We need an adapter that grips the plain 5 mm shaft of an electric motor, which sticks out 14 mm, and carries a pusher propeller with an 8 mm bore and an 11 mm thick hub. A loose ring, 9 mm long, closes the grip: its bore tapers from 10.8 to 8.4 mm over 8 mm, and it sits 3 mm from the adapter's motor end, which stays 1.5 mm off the motor. Behind the hub come 2.5 mm of washers and a nut with a left-hand M8 thread, so that the propeller's drag tightens it. Torque is 0.38 N m at about 8,300 rpm and peaks at 0.5 N m. One per aircraft makes 3,000 a year.

A plain shaft has no flat or thread, so the adapter must hold by friction. It is turned from 7075-T6 bar, since the slit fingers and the thread want a strong alloy.

Its cone falls from 11.4 to 8.4 mm over 10 mm and matches the ring. Two crossed slits, 0.8 mm wide and 16 mm deep, make four fingers; they run 5 mm past the cone so that the fingers bend easily. The shaft enters 12.5 mm of the 18 mm bore, so the whole cone closes on it.

For 0.5 N m on a 2.5 mm radius the grip needs 200 N of friction. At a coefficient of 0.15 and this cone angle, a pull of about 400 N from the nut gives that, or 16 MPa in the slit neck.

The 8 mm stud centres the propeller and ends 34 mm from the motor end, which leaves 8.5 mm inside the nut. The thread starts at 21 mm, beyond the bore, so its core is solid.

The model, in FreeCAD:

```python
"""Collet."""

import math
import FreeCAD as App
import Part
from FreeCAD import Vector

SHAFT_D = 5
COLLET_HEAD = 11.4
COLLET_NECK = 8.4
COLLET_LAND = 1
COLLET_TAPER = 10
COLLET_L, COLLET_BORE_L, SLIT_W, SLIT_L = 34, 18, 0.8, 16  # the slits run 5 past the cone
STUD_M = 8
COLLET_CHAMFER, LEAD_IN = 0.8, 0.3


def tan(degrees):
    return math.tan(math.radians(degrees))


neck, r = COLLET_LAND + COLLET_TAPER, STUD_M / 2
points = [(SHAFT_D / 2 + LEAD_IN, 0), (COLLET_HEAD / 2, 0), (COLLET_HEAD / 2, COLLET_LAND), (COLLET_NECK / 2, neck), (r, neck + 0.2),
          (r, COLLET_L - COLLET_CHAMFER), (r - COLLET_CHAMFER, COLLET_L), (0, COLLET_L),
          (0, COLLET_BORE_L + SHAFT_D / 2 / tan(59)), (SHAFT_D / 2, COLLET_BORE_L), (SHAFT_D / 2, LEAD_IN)]
profile = Part.Face(Part.makePolygon([Vector(x, 0, z) for x, z in points + points[:1]]))
collet = profile.revolve(Vector(0, 0, 0), Vector(0, 0, 1), 360)

slit = Part.makeBox(2 * COLLET_HEAD, SLIT_W, SLIT_L, Vector(-COLLET_HEAD, -SLIT_W / 2, 0))
for angle in (0, 90):
    collet = collet.cut(slit.rotated(Vector(0, 0, 0), Vector(0, 0, 1), angle))

result = collet
Part.show(result)
```
